Three small clamps hold the stator of a resolver at the back of a motor. The stator is a ring 36.83 mm outside that sits in a close pocket and stands 2 mm above the machined face around it. That face has M3 threads, 8 mm deep, on a 46 mm circle about the shaft, 120° apart.

With the clamps loose, a fitter turns the stator to its zero. Once tightened, they must hold that angle for the motor's life, through vibration and at up to 125 °C. The ring weighs 60 g and sees almost no torque. Fitting must be quick, with no right way round to look for. The resolver's 20 mm rotor turns in the middle. 9,000 a year.

A round clamp works at any angle, so the fitter only has to lay it over its thread, hub down, and put the screw through. It does have a right way up: with the hub on top it would lean steeply and bend its screw. Free-cutting brass C360 lets an automatic lathe turn it from bar, complete with its 3.4 mm hole.

The 12 mm rim reaches 6 mm from the screw. The resolver's edge is 23 - 18.4 = 4.6 mm away, so the rim laps it by 1.4 mm. The 7 mm hub stands on the housing and clears the resolver by 1.1 mm.

The hub is 1.8 mm high, 0.2 mm less than the resolver stands proud. The screw therefore tips the clamp onto the far edge of its hub, and the rim bites on the resolver. At 0.6 N m an M3 screw pulls about 1,000 N. Across levers of 3.5 and 8.1 mm, some 430 N reaches the ring from each clamp. The rim is 2.5 mm thick.

The model, in CadQuery:

```python
"""Resolver clamp."""

import cadquery as cq

CLEAR = {2.5: 2.9, 3: 3.4, 4: 4.5, 5: 5.5, 6: 6.6}
NIP = 0.2  # the hub is this much lower than the resolver stands proud, so that the rim always bears on the resolver
RESOLVER_PROUD = 2
CLAMP_D = 12
CLAMP_HUB = 7
CLAMP_T = 2.5
CLAMP_M = 3

CLAMP_HEEL = RESOLVER_PROUD - NIP
CLAMP_H = CLAMP_HEEL + CLAMP_T

result = (
    cq.Workplane("XY")
    .circle(CLAMP_HUB / 2)
    .extrude(CLAMP_H)
    .union(cq.Workplane("XY").workplane(offset=CLAMP_HEEL).circle(CLAMP_D / 2).extrude(CLAMP_T))
    .cut(cq.Workplane("XY").circle(CLEAR[CLAMP_M] / 2).extrude(CLAMP_H))
)
```
